The top of a robot's mast needs a lid that also hides the joint to its head. Measured from the mast's rear face and its top, the mast is 180 wide and 111 deep with 10 mm rear corners. The head, 174 wide and 71 high with its upper edges rounded by 10 mm, starts 111.5 mm forward and runs on to the front; its flush side screws at 122 and 162 mm forward, 32 mm up, are to be covered. A bracket inside has M4 nuts in its flanges, whose outer faces lie 84 mm from the middle, at 23 and 68 mm forward and 32 mm up. The lid is fitted last, from above. It carries nothing, stays indoors, and 120 are made a year.

A hollow lid with no load, 120 times a year, is a printing job: PETG with a 2.6 mm wall, painted afterwards. It keeps the mast's 180 mm width, which leaves 87.4 mm inside to each side of the middle. The head's 87 mm slips in with 0.4 mm to spare.

The cap reaches 175 mm forward, past the head's screws, with slanted cheeks, and is open in front and below so that it drops straight over the head. It stands 0.5 mm off the mast and rises to 74 mm, just over the head. The rear top edge is rounded by 35 mm.

The bracket's flanges lie 3.4 mm inside the wall. Four conical bosses fill that gap, so the screws don't pull the wall in. They flare at 45° toward the wall, and the cap is printed upside down, so they need no support. The cap's rounded top edges do: they start flat on the bed and lean out by more than 45° over the first 10 mm of height at the rear and 3 mm at the sides. The marks are sanded off before painting.

The part in FreeCAD (millimetres):

```python
"""Mast cap, as it sits on the robot: x = 52 is the mast's rear face, z = 1826 its top and y = 0 its middle. Forward is -x."""

import math

import FreeCAD as App
import Part
from FreeCAD import Vector

LEFT, RIGHT = -1, 1
SIDES = (LEFT, RIGHT)
CLEAR = {2.5: 2.9, 3: 3.4, 4: 4.5, 5: 5.5, 6: 6.6, 8: 9.0}
WALL = 3
TRIM = 12  # each form runs this far past its trim line
SEAM = 0.5
MAST_BACK = 52
MAST_HALF = 90
MAST_RADIUS = 10
MAST_TOP = 1826
HEIGHT = 1900
CAP_WALL, CAP_CORNER = 2.6, 35
CAP_CHEEK = [(-90, HEIGHT), (-123, 1866), (-123, MAST_TOP + SEAM)]
CAP_SCREW_XS, CAP_SCREW_Z = (-16, 29), 1858
HEAD_HALF = 87


def outward(side):
    return Vector(0, side, 0)


def outline(corners, y=0):
    """A face at y through corners (x, z) or (x, z, radius)."""
    points = [Vector(c[0], y, c[1]) for c in corners]
    starts, ends, arcs = [], [], []
    for i, corner in enumerate(corners):
        p = points[i]
        if len(corner) < 3:
            starts.append(p)
            ends.append(p)
            arcs.append(None)
            continue
        radius = corner[2]
        before = (points[i - 1] - p).normalize()
        after = (points[(i + 1) % len(points)] - p).normalize()
        half_angle = before.getAngle(after) / 2
        setback = radius / math.tan(half_angle)
        start, end = p + before * setback, p + after * setback
        middle = p + (before + after).normalize() * (radius / math.sin(half_angle) - radius)
        starts.append(start)
        ends.append(end)
        arcs.append(Part.Arc(start, middle, end).toShape())
    edges = []
    for i, arc in enumerate(arcs):
        if arc:
            edges.append(arc)
        edges.append(Part.LineSegment(ends[i], starts[(i + 1) % len(starts)]).toShape())
    return Part.Face(Part.Wire(edges))


def drill(shape, points, diameter, depth, way):
    """Holes from points on a face that looks along way."""
    for p in points:
        shape = shape.cut(Part.makeCylinder(diameter / 2, depth, p, way * -1))
    return shape


def cap_form(wall):
    front, low = CAP_CHEEK[1][0] - TRIM, MAST_TOP - TRIM
    half = MAST_HALF - wall
    profile = outline([(front, low), (MAST_BACK - wall, low), (MAST_BACK - wall, HEIGHT - wall, CAP_CORNER - wall), (front, HEIGHT - wall)], -half)
    form = profile.extrude(Vector(0, 2 * half, 0))
    edges = [e for e in form.Edges if abs(e.CenterOfMass.y) > 1 and e.CenterOfMass.x > front + 1 and e.CenterOfMass.z > low + 1]
    return form.makeFillet(MAST_RADIUS - wall, edges)


(x0, z0), (x1, z1), (x2, z2) = CAP_CHEEK
part = cap_form(0).cut(cap_form(CAP_WALL))
trim = outline([(x0, z0 + 1), (x0, z0 - 4), (x1, z1, 20), (x2, z2, 9), (MAST_BACK + 1, z2), (MAST_BACK + 1, z0 + 1)], -MAST_HALF - 1)
part = part.common(trim.extrude(Vector(0, 2 * (MAST_HALF + 1), 0)))
for side in SIDES:
    bosses = [Part.makeCone(5, 9, 4, Vector(x, side * (HEAD_HALF - WALL), CAP_SCREW_Z), outward(side)) for x in CAP_SCREW_XS]
    part = part.multiFuse(bosses).removeSplitter()
    part = drill(part, [Vector(x, side * MAST_HALF, CAP_SCREW_Z) for x in CAP_SCREW_XS], CLEAR[4], MAST_HALF - HEAD_HALF + WALL, outward(side))

result = part.removeSplitter()
Part.show(result)
```
